- Cross shaft on which a rover's rear bumper swings by 4.5°.
- Runs in four plastic blocks with 10.2 mm bores. Measured from the middle, the outermost block faces are at ±97 mm.
- Two bumper levers of 5 mm round rod cross it at ±100 mm, parallel to each other. They must neither slide nor turn in it, and must come out for replacement.
- The levers also keep the shaft from moving endways.
- Load: up to 35 N from each lever in a bump, square to the shaft.
- Room: the shaft may reach 120 mm from the middle at either end.
- Dry use, no lubrication. One a year.

Small swings in plastic bores ask little of the surface, so plain 10 mm aluminium bar will do, sawn to 216 mm.

The levers pass through 5.1 mm cross holes at ±100 mm. Both are drilled in one clamping, so that the levers come out parallel. An M4 thread runs in from each end to the cross hole, 8 mm deep, and a set screw there locks the rod. Loosening it frees the lever.

With the rods in place, each stands about 0.5 mm outside its block, which holds the shaft endways without separate collars.

The cross hole leaves 2.45 mm of metal on each side. The load acts only 3 mm outside the block: 35 x 3 = 105 N mm, which is under 2 MPa even there.

The model, in CadQuery:

```python
"""Pivot shaft. The levers pass through it, and an M4 set screw in each end locks them."""

import cadquery as cq

LEVER_D = 5
LEVER_Y = 100
PIVOT_D = 10
PIVOT_L = 216

shaft = cq.Workplane("YZ").circle(PIVOT_D / 2).extrude(PIVOT_L / 2, both=True)

levers = (
    cq.Workplane("XY")
    .pushPoints([(-LEVER_Y, 0), (LEVER_Y, 0)])
    .circle((LEVER_D + 0.1) / 2)
    .extrude(PIVOT_D, both=True)
)
shaft = shaft.cut(levers)

for end in ("<X", ">X"):
    shaft = (
        shaft.faces(end)
        .workplane(centerOption="CenterOfMass")
        .hole(4, PIVOT_L / 2 - LEVER_Y)
    )

result = shaft
```
